In a 2.9 kg walking robot this piece carries a leg's roll joint. The same piece serves at the hip and, upside down, on the foot. Datum: roll axis along x, z toward the seat.

- Seat at z = 30.5 mm: a servo horn of 22 mm, with an 8 mm boss 2 mm high and four M2 holes on a 16 mm circle, at 45° to x. On the foot, four M2 screws in the same pattern.
- Roll servo's horn face at x = -22, same horn, four M2 screws at 0, 90, 180 and 270°. They go in from the front, with heads of 3.8 mm.
- Free bearing horn facing forward at x = 24, same pattern, screws at 45°.
- Between them a servo block rolls 58° each way at the hip, and 60° inward and 35° outward on the foot. For x within ±12 it sweeps a radius of 26.5 mm.
- Loads: 2.5 N m about the roll axis; 85 N along z.
- 20 a year.

The roll joint needs support on both sides of the servo block, so the yoke is a plate with two ears bent down from it. Laser-cut and bent 5052 sheet gives this in one piece. At 2 mm the sheet is as thick as the horn's boss is high, so the boss ends flush.

The ears are 23 mm wide and rounded about the axis. If the driven ear takes the whole 2.5 N m, the section through its holes sees about 21 MPa, far below the 193 MPa yield.

The 85 N comes in at the middle of the plate and leaves at the ears. Two side lips turn the plate into a channel 7 mm deep. Their lower inner edges lie 27 mm from the roll axis, just outside the sweep.

The front ear has four extra 4 mm holes. A 3.8 mm screw head and its driver pass through them to the rear horn.

The part in FreeCAD (millimetres):

```python
"""Roll yoke."""

import FreeCAD as App
import Part
from FreeCAD import Vector
from math import cos, radians, sin

X, Y, Z = Vector(1, 0, 0), Vector(0, 1, 0), Vector(0, 0, 1)
THICK = 2
CLEAR2 = 2.2
BOSS_D = 8
BOLT_R = 8
BOSS_HOLE, EYE = BOSS_D + 0.2, 11.5
HORN_HOLES = [(BOLT_R * cos(radians(a)), BOLT_R * sin(radians(a))) for a in range(0, 360, 45)]
HORN_SCREWS, ROLL_SCREWS = HORN_HOLES[1::2], HORN_HOLES[::2]
YOKE_REAR, YOKE_FRONT, YOKE_HIGH, YOKE_LIP = -22, 26, 30.5, 7
ACCESS_D = 4  # screw and driver pass the front ear on their way to the roll horn


def discs(points, d, origin, u, v):
    """Discs as thick as the sheet, at points counted along u and v."""
    return [Part.makeCylinder(d / 2, THICK, origin + u * a + v * b, u.cross(v)) for a, b in points]


def bend(edge, onward, inward, width, t, angle=90):
    """A bend that starts at the middle of a flat's edge, on its inner face."""
    axis = onward.cross(inward)
    side, outer = axis * (width / 2), edge - inward * t
    section = Part.makePolygon([edge - side, edge + side, outer + side, outer - side, edge - side])
    return Part.Face(section).revolve(edge + inward * t, axis, angle)


def horn_face(origin, u, v, holes=HORN_HOLES):
    """The holes that meet an HN07 horn or idler."""
    return discs([(0, 0)], BOSS_HOLE, origin, u, v) + discs(holes, CLEAR2, origin, u, v)


def ear(x):
    """An upright ear with a round end, from x toward +x."""
    a, b = Vector(x, -EYE, 0), Vector(x, -EYE, top - THICK)
    c, d = Vector(x, EYE, top - THICK), Vector(x, EYE, 0)
    profile = Part.Wire([
        Part.LineSegment(a, b).toShape(),
        Part.LineSegment(b, c).toShape(),
        Part.LineSegment(c, d).toShape(),
        Part.Arc(d, Vector(x, 0, -EYE), a).toShape(),
    ])
    return Part.Face(profile).extrude(X * THICK).cut(horn_face(Vector(x, 0, 0), Y, Z))


def lip(y):
    """A side lip with its lower corners rounded, from y toward +y."""
    low = YOKE_HIGH - YOKE_LIP
    box = Part.makeBox(front - back - 2 * THICK, THICK, top - THICK - low, Vector(back + THICK, y, low))
    corners = [e for e in box.Edges
               if abs(e.CenterOfMass.z - low) < 1e-6 and abs(e.Length - THICK) < 1e-6]
    return box.makeFillet(1.5, corners)


top, back, front = YOKE_HIGH - THICK, YOKE_REAR + 2 * THICK, YOKE_FRONT - 2 * THICK

plate = Part.makeBox(front - back, 2 * EYE, THICK, Vector(back, -EYE, top))
plate = plate.cut(horn_face(Vector(0, 0, top), X, Y, HORN_SCREWS))

rear_ear = ear(YOKE_REAR)
front_ear = ear(YOKE_FRONT - THICK)
front_ear = front_ear.cut(discs(ROLL_SCREWS, ACCESS_D, Vector(YOKE_FRONT - THICK, 0, 0), Y, Z))

parts = [
    bend(Vector(back, 0, top), -X, -Z, 2 * EYE, THICK),
    bend(Vector(front, 0, top), X, -Z, 2 * EYE, THICK),
    rear_ear,
    front_ear,
]
for s in (-1, 1):
    parts.append(bend(Vector((back + front) / 2, s * EYE, top), Y * s, -Z, front - back - 2 * THICK, THICK))
parts += [lip(-EYE - 2 * THICK), lip(EYE + THICK)]

yoke = plate.multiFuse(parts).removeSplitter()

result = yoke
Part.show(result)
```
